Four of these carry the inner links of a small robot arm, one at each pivot; 8,000 a year.
- The pivot must be screwed up hard and still turn freely, with as little play as possible.
- Datum: the inside face of a plastic cheek, 2.5 mm thick within 5 %, with a reamed 4.5 mm hole.
- A link, 3 mm thick within 5 %, turns beside that face on another reamed 4.5 mm hole.
- An M3 screw runs through both. Its head bears on a 7 mm washer on the cheek's far side; a 5.5 mm locknut closes the link's side.
- Clamping force: about 330 N. Link force: about 4 N.
- The link must not rub on the cheek.
- Pupils take it apart repeatedly, in dry rooms.

To combine a tight screw with a free link, the clamping force has to bypass the link. A turned aluminium sleeve does that: the nut presses on the sleeve, and the sleeve's collar presses on the cheek.

The journal is 3.5 mm long. The thickest link is 3.15 mm, so it always keeps some end play. The spigot in the cheek is only 2 mm long, shorter than the thinnest sheet of 2.375 mm, so the screw always grips plastic and never bottoms on metal.

Both diameters are 4.46 mm, 0.04 mm under the reamed holes. The collar, 7 mm across and 1 mm thick, holds the link off the cheek and spreads 330 N over 22.6 mm², about 15 MPa on the plastic.

The bore is 3.1 mm for the M3 screw. Chamfers of 0.3 mm lead the ends into their holes. The nut's end still has 4.2 mm² of metal, but the nut's thread may be countersunk to 3.45 mm, which leaves 2.4 mm² in contact. That sees about 140 MPa, half of the 275 MPa or so at which 6061-T6 yields.

CAD program (CadQuery, mm):

```python
"""Rear bush."""

import cadquery as cq

SHEET, LINK_T = 2.5, 3  # extruded acrylic, which holds its thickness within 5 %: cheeks; links
PIVOT_HOLE, PIVOT_PLAY = 4.5, 0.04  # reamed in links and cheeks; the play comes off the bush
BUSH_BORE, BUSH_COLLAR_D, BUSH_COLLAR_T, BUSH_CHAMFER = 3.1, 7, 1, 0.3
JOURNAL_L, REAR_SPIGOT = LINK_T + 0.5, SHEET - 0.5  # the screw clamps bush and cheek, and leaves the link free
spigot = REAR_SPIGOT

bush = (
    cq.Workplane("XY", origin=(0, 0, -spigot))
    .circle((PIVOT_HOLE - PIVOT_PLAY) / 2)
    .extrude(spigot + BUSH_COLLAR_T + JOURNAL_L)
    .edges("%CIRCLE")
    .chamfer(BUSH_CHAMFER)
    .union(cq.Workplane("XY").circle(BUSH_COLLAR_D / 2).extrude(BUSH_COLLAR_T))
    .faces(">Z")
    .workplane()
    .hole(BUSH_BORE)
)

result = bush
```
